Tool connections on top of a robot's forearm need a panel.
- Datum: middle of the panel, x along the forearm toward the wrist, mm.
- Forearm: a milled seat 92 x 44 with 7 mm corners, round a window 72 x 32. M3 threads at (±40, ±16).
- Signal socket: M12 at (-25, 0), with a flat 0.7 deep on its rear side; it must not turn.
- Two air unions: M14 at (0, 0) and (25, 0), with 17 mm nuts beneath.
- Loads: plugging by hand; the hoses are clamped close by, so little pull arrives.
- Surroundings: sanding dust, in plain view. The panel is bedded on liquid sealant, which keeps the dust out of the forearm.
- 400 a year.

A flat panel with seven holes is a laser job. The sheet is 5052, 2 mm thick, which is plenty over a window only 32 mm wide and well within the clamping length of the fittings.

The outline is 91 x 43 mm with 7 mm corners, so it drops into the milled seat with 0.5 mm to spare on each side. Four 3.4 mm holes near the corners take the M3 screws.

The socket's hole is 12.3 mm with a flat at the rear, so the socket stays put when its nut is tightened from below and its key always faces the same way. The unions sit in plain 14.3 mm holes and can be turned to suit the hoses. Black anodising protects a surface that is handled and seen.

CAD program (build123d, mm):

```python
"""Service plate."""

from build123d import *

X, Y, Z = Vector(1, 0, 0), Vector(0, 1, 0), Vector(0, 0, 1)
CLEAR = {2: 2.4, 2.5: 2.9, 3: 3.4, 4: 4.5, 5: 5.5, 12: 13.5}
SHEET = 2  # cover plates
SERVICE = (250, 92, 44, 51)  # the seat in the forearm: its middle, from the elbow's axis; length; width; height over the forearm's middle line


def on(at, way):
    """A place at a point, with its Z along way."""
    return Plane(at, x_dir=Y if abs(way.X) > 0.9 else X, z_dir=way).location


SERVICE_SCREWS = [on((SERVICE[0] + x, y, SERVICE[3]), Z) for x in (-40, 40) for y in (-16, 16)]


def seen_from(frame, places):
    return [tuple((frame.inverse() * p).position)[:2] for p in places]


SERVICE_AT = Pos(SERVICE[0], 0, SERVICE[3])
SOCKET_FLAT = 0.7
UNION_THREAD = 14
TOOL_SOCKET_THREAD = 12
SERVICE_PORTS = [(-25, 0), (0, 0), (25, 0)]
length = SERVICE[1] - 1
width = SERVICE[2] - 1
r = 7
t = SHEET
holes = [(CLEAR[3], seen_from(SERVICE_AT, SERVICE_SCREWS)), (UNION_THREAD + 0.3, SERVICE_PORTS[1:])]
sockets = [(TOOL_SOCKET_THREAD, SERVICE_PORTS[0])]

with BuildPart() as plate:
    with BuildSketch():
        RectangleRounded(length, width, r) if 2 * r < width else Circle(r)
        for d, places in holes:
            with Locations(*places):
                Circle(d / 2, mode=Mode.SUBTRACT)
        for m, (x, y) in sockets:
            with Locations((x, y)):
                Circle(m / 2 + 0.15, mode=Mode.SUBTRACT)
            with Locations((x - m / 2 + SOCKET_FLAT - 0.15, y)):
                Rectangle(SOCKET_FLAT + 1, m / 2, align=(Align.MAX, Align.CENTER))
    extrude(amount=t)

result = plate.part
```
